Class H fuses, 60 A and 600 V, have to snap by hand into a pair of clips and stay there while the box hangs on its side. The same clip serves both ends.

The ferrule is 27.0 mm in diameter and 16 mm long; the fuse is 139.7 mm long. The two clips' screws are 122 mm apart, and the fuse should have 1 to 2.5 mm of end play. Its axis lies 20 mm above the copper strap on which the clip stands.

One M5 screw holds the clip. Its head and washer stand 3.5 mm above the clip's base. A backing spring of 1.5 mm wire lies round that head, runs out to both sides on the cross line through the screw, and rises behind the clip's sides to press them in.

Insulating barriers stand 20.7 mm either side of centre. Expect 9,000 clips a year, used indoors.

At 9,000 a year a blanking die pays, and one strip part can do the gripping, conducting and locating. I use 1 mm phosphor bronze, formed on a multi-slide and tinned: it is springy and conducts well enough.

Two leaves, 17 mm long, follow the ferrule from 38 degrees below its centre to 17 degrees above. At rest each stands 0.7 mm inside the ferrule's outline, so a fuse always loads them. Above, they close to about 23.4 mm, which a 27 mm ferrule must snap past, and then flare to guide it in.

An upturned tab, 10 mm from the screw, stops the fuse endways. Two clips leave 122 + 20 = 142 mm, or 2.3 mm of play. The ferrule's underside is 6.5 mm above the strap, and clears the screw's head by 2 mm.

Slots 3 mm wide at the foot of each leaf let the backing wire out. They leave 2 × 14 × 1 = 28 mm², or 2.1 A/mm². The upper part of each leaf is slit into two fingers.

CAD program (FreeCAD, mm):

```python
"""Fuse clip. At rest: each leaf stands CLIP_GRIP inside the ferrule."""

from math import cos, radians, sin, tan

import FreeCAD as App
import Part
from FreeCAD import Vector

M5_CLEAR = 5.5
FERRULE = 27
FUSE_STOP = 10
CLIP_T = 1
CLIP_L = 17
CLIP_GRIP = 0.7
FUSE_Z = 20


def polar(r, angle, origin=(0, 0)):
    return origin[0] + r * cos(radians(angle)), origin[1] + r * sin(radians(angle))


def outline(*points):
    """A face through (x, y) or (x, y, corner radius)."""
    at = [Vector(p[0], p[1], 0) for p in points]
    corners = []
    for p, v, before, after in zip(points, at, at[-1:] + at[:-1], at[1:] + at[:1]):
        if len(p) == 3:
            r = p[2]
            a, b = (before - v).normalize(), (after - v).normalize()
            half = a.getAngle(b) / 2
            middle = v + (a + b).normalize() * (r / sin(half) - r)
            corners.append((v + a * (r / tan(half)), middle, v + b * (r / tan(half))))
        else:
            corners.append((v,))
    edges = []
    for corner, following in zip(corners, corners[1:] + corners[:1]):
        if len(corner) == 3:
            edges.append(Part.Arc(*corner).toShape())
        edges.append(Part.LineSegment(corner[-1], following[0]).toShape())
    return Part.Face(Part.Wire(edges))


def strip(t, *points):
    """The section of a bent strip: its middle runs through (x, y) or (x, y, inside radius)."""
    at = [Vector(p[0], p[1], 0) for p in points]
    along = [(b - a).normalize() for a, b in zip(at, at[1:])]
    normals = [Vector(-d.y, d.x, 0) for d in along]
    sides = {1: [], -1: []}
    for p, v, m, n in zip(points, at, normals[:1] + normals, normals + normals[-1:]):
        for side, corners in sides.items():
            corner = v + (m + n) * (side * t / 2 / (1 + m.dot(n)))
            corners.append((corner.x, corner.y, *[r + t * (m.cross(n).z * side < 0) for r in p[2:]]))
    return outline(*sides[-1], *sides[1][::-1])


def both_sides(*half):
    return [(-p[0], *p[1:]) for p in half[::-1]] + list(half)


t, r, under, over = CLIP_T, FERRULE / 2, 38, 17
apex = polar((r + t / 2) / cos(radians(under + over) / 2), (over - under) / 2, (-CLIP_GRIP, FUSE_Z))
waist, neck, edge = polar(10.5, -90 - under, apex), polar(9.5, 90 + over, apex), FUSE_STOP - 3 * t
leaf = [(10, t / 2, 2 * t), (*waist, 2 * t), (*apex, r), (*neck, 2 * t), polar(6, 65, neck)]

# Leaves: section in YZ, extruded along X
section = strip(t, *both_sides(*leaf))
section.Placement = App.Placement(Vector(edge - CLIP_L, 0, 0), App.Rotation(Vector(1, 1, 1), 120))
leaves = section.extrude(Vector(CLIP_L, 0, 0))

# Fuse stop: section in XZ, extruded along Y
section = strip(t, (0, t / 2), (FUSE_STOP + t / 2, t / 2, 3 * t), (FUSE_STOP + t / 2, 13))
section.Placement = App.Placement(Vector(0, 4, 0), App.Rotation(Vector(1, 0, 0), 90))
stop = section.extrude(Vector(0, -8, 0))

clip = leaves.fuse(stop).removeSplitter()

# Screw hole and slots
clip = clip.cut([
    Part.makeCylinder(M5_CLEAR / 2, 5),
    Part.makeBox(3, 10, 5, Vector(-1.5, -16, 0)),
    Part.makeBox(3, 10, 5, Vector(-1.5, 6, 0)),
    Part.makeBox(3, 2 * FERRULE, FUSE_Z - 1, Vector(-1.5, -FERRULE, FUSE_Z + 1)),
])

result = clip.removeSplitter()
Part.show(result)
```
